Helium hoses connect to a cryopump's aluminium drive head through bought brass adapters, which are made for brazing and can't be screwed into the head. An intermediate piece is needed for each hose.

- Port in the head: M14 x 1.5, tapped 17.5 mm deep. At its mouth is an O-ring seat 15 mm across and 2.6 mm deep, flared to 15.8 mm at the surface. The flat round it is 20 mm across.
- O-ring: 12 x 2 mm.
- Adapter: socket 12 mm across and 7.5 mm deep. Its end stands 11.5 mm off the flat.
- Gas passage in the head: 6 mm.
- Pressure up to 27.6 bar, helium, no measurable leak.
- The joined pair is tightened by the adapter's hexagon with 20 N m, and the piece must stop firmly against the flat.
- Two per pump, 600 a year.

A screwed end, a stop and a brazing end follow each other on one axis, so this is a plain turned part from 20 mm bar. I chose 304L because it takes the brazing heat and keeps its strength.

The M14 end is 15 mm long and stops 2.5 mm short of the end of the tapping, so the collar seats first. That collar is 18 mm across: it covers the 15.8 mm mouth and stays inside the 20 mm flat.

Under the collar a 3 mm wide groove, 11.9 mm at its floor, holds the O-ring. Against the 15 mm seat that leaves 1.55 mm for the 2 mm cord, a squeeze of about 22%.

The outer end is 11.9 mm across, which gives the braze 0.05 mm all round. It reaches 19 mm from the flat and so fills the socket's 7.5 mm.

The bore matches the head's 6 mm passage. The thinnest section is then 11.9 mm over 6 mm, and 20 N m puts about 65 MPa of shear in it, against roughly 98 at yield.

CAD program (build123d, mm):

```python
"""Coupling stub."""

from build123d import *

STUB_THREAD = 14
STUB_IN = 15
GAS_D = 6
STUB_COLLAR = 18
STUB_COLLAR_H = 8
STUB_TUBE = 12
STUB_L = 19


def steps(z, *rows):
    """Corners (diameter, z) of a turned outline that starts at z. A row: diameter, z of its end, chamfer at its start, at its end."""
    corners = []
    for d, end, *chamfers in rows:
        first, last = chamfers or (0, 0)
        corners += [(d - 2 * first, z)] * bool(first) + [(d, z + abs(first)), (d, end - abs(last))] + [(d - 2 * last, end)] * bool(last)
        z = end
    return corners


COUPLING_STUB = {"outside": steps(-STUB_IN, (STUB_THREAD, 0, 1, 0), (STUB_COLLAR, STUB_COLLAR_H, 0, 0.5), (STUB_TUBE - 0.1, STUB_L)), "inside": steps(-STUB_IN, (GAS_D, STUB_L)),
                 "grooves": [(STUB_THREAD - 2.1, -1.5, 3)]}


def turned(outside, inside, grooves=(), recesses=()):
    with BuildPart() as piece:
        with BuildSketch(Plane.XZ):
            Polygon(*[(d / 2, z) for d, z in outside + inside[::-1]], align=None)
            for cuts, side in ((grooves, Align.MIN), (recesses, Align.MAX)):
                for d, z, width in cuts:
                    with Locations((d / 2, z)):
                        Rectangle(d / 2, width, align=(side, Align.CENTER), mode=Mode.SUBTRACT)
        revolve(axis=Axis.Z)
    return piece.part


result = turned(**COUPLING_STUB)
```
